One sheet of a servo motor's stator pole. Twelve poles, each wound singly, close into a ring; stacked, the sheets make a pole 60 mm long. 7,200,000 sheets a year.

What it must do, measured from the shaft's axis:
- carry 1.0 mWb at 220 Hz through the whole stack without saturating in rated duty
- leave 0.6 mm round a rotor of diameter 70.8
- fill a housing as a ring of 125 mm outside
- leave room on each side for a coil section of 71 mm², on a former with 1 mm walls
- lock to the next pole, so that the ring closes round
- take a 4 mm dowel that stands radially in the housing as far in as radius 60.5, at the middle of a pole, and keeps the ring from turning

Up to 150 °C while the stator is bonded.

At 220 Hz, 0.5 mm electrical steel M400-50A keeps the eddy losses modest, and seven million sheets a year mean stamping. The strip carries a varnish that bonds the stack.

The tooth is 11 mm wide: 1.0 mWb / (11 × 60 mm²) = 1.5 T. The yoke carries half of that on either side when the tooth is at its peak, but that is not the yoke's own peak. Neighbouring poles are a third of a period apart, so the yoke between them carries up to 1.0 / √3 = 0.58 mWb. At its joint it is about 6 mm deep, which gives 0.58 mWb / (6 × 60 mm²) = 1.6 T. That is on the knee of this steel's curve, but still short of saturation.

The bore is 72 mm. The tooth's shoes leave a slot mouth of 2.5 mm, which would be tight for a winding needle but does not matter when each pole is wound before the ring closes.

One edge of the yoke has a round tongue of 1.5 mm radius, the other a groove 0.03 mm larger, so that one shape locks all round against slipping in or out. The tongue is half a circle and does not keep the poles from parting; the housing does that. A notch 4.04 mm wide in the back takes the dowel with 0.04 mm of play. It lies behind the tooth, where the flux parts to both sides and misses it least.

CAD program (build123d, mm):

```python
"""Pole lamination."""

import math
from build123d import *

def polar(radius, angle):
    return radius * math.cos(math.radians(angle)), radius * math.sin(math.radians(angle))


def slope(length, angle):
    return length * math.tan(math.radians(angle))


PLAY = 0.04  # of the dowel in the notch
DOWEL_D = 4
POLES = 12
SHEET = 0.5
STATOR_D, STATOR_BORE = 125, 72
TOOTH_W, SHOE_X, YOKE_X, SLOT_MOUTH = 11, 38.4, 54.5, 2.5
TONGUE_AT, TONGUE_R = 59.5, 1.5
NOTCH_X = 60.3


def pole_outline():
    edge, shoe = 180 / POLES, polar(STATOR_BORE / 2, 180 / POLES - math.degrees(SLOT_MOUTH / STATOR_BORE))
    with BuildSketch() as pole:
        with BuildLine():
            Polyline(shoe, (shoe[0] + 1.5, shoe[1] + 0.3), (SHOE_X, TOOTH_W / 2 + 1), (SHOE_X, TOOTH_W / 2), (YOKE_X, TOOTH_W / 2), (YOKE_X, slope(YOKE_X, edge)), polar(STATOR_D / 2, edge))
            mirror(about=Plane.XZ)
            ThreePointArc(polar(STATOR_D / 2, edge), (STATOR_D / 2, 0), polar(STATOR_D / 2, -edge))
            ThreePointArc(shoe, (STATOR_BORE / 2, 0), (shoe[0], -shoe[1]))
        make_face()
        with Locations((NOTCH_X, 0)):
            RectangleRounded(2 * DOWEL_D, DOWEL_D + PLAY, 0.3, align=(Align.MIN, Align.CENTER), mode=Mode.SUBTRACT)
    return pole.sketch


with BuildPart() as lamination:
    with BuildSketch():
        add(pole_outline())
        with Locations(polar(TONGUE_AT, 180 / POLES)):
            Circle(TONGUE_R)
        with Locations(polar(TONGUE_AT, -180 / POLES)):
            Circle(TONGUE_R + 0.03, mode=Mode.SUBTRACT)
    extrude(amount=SHEET)

result = lamination.part
```
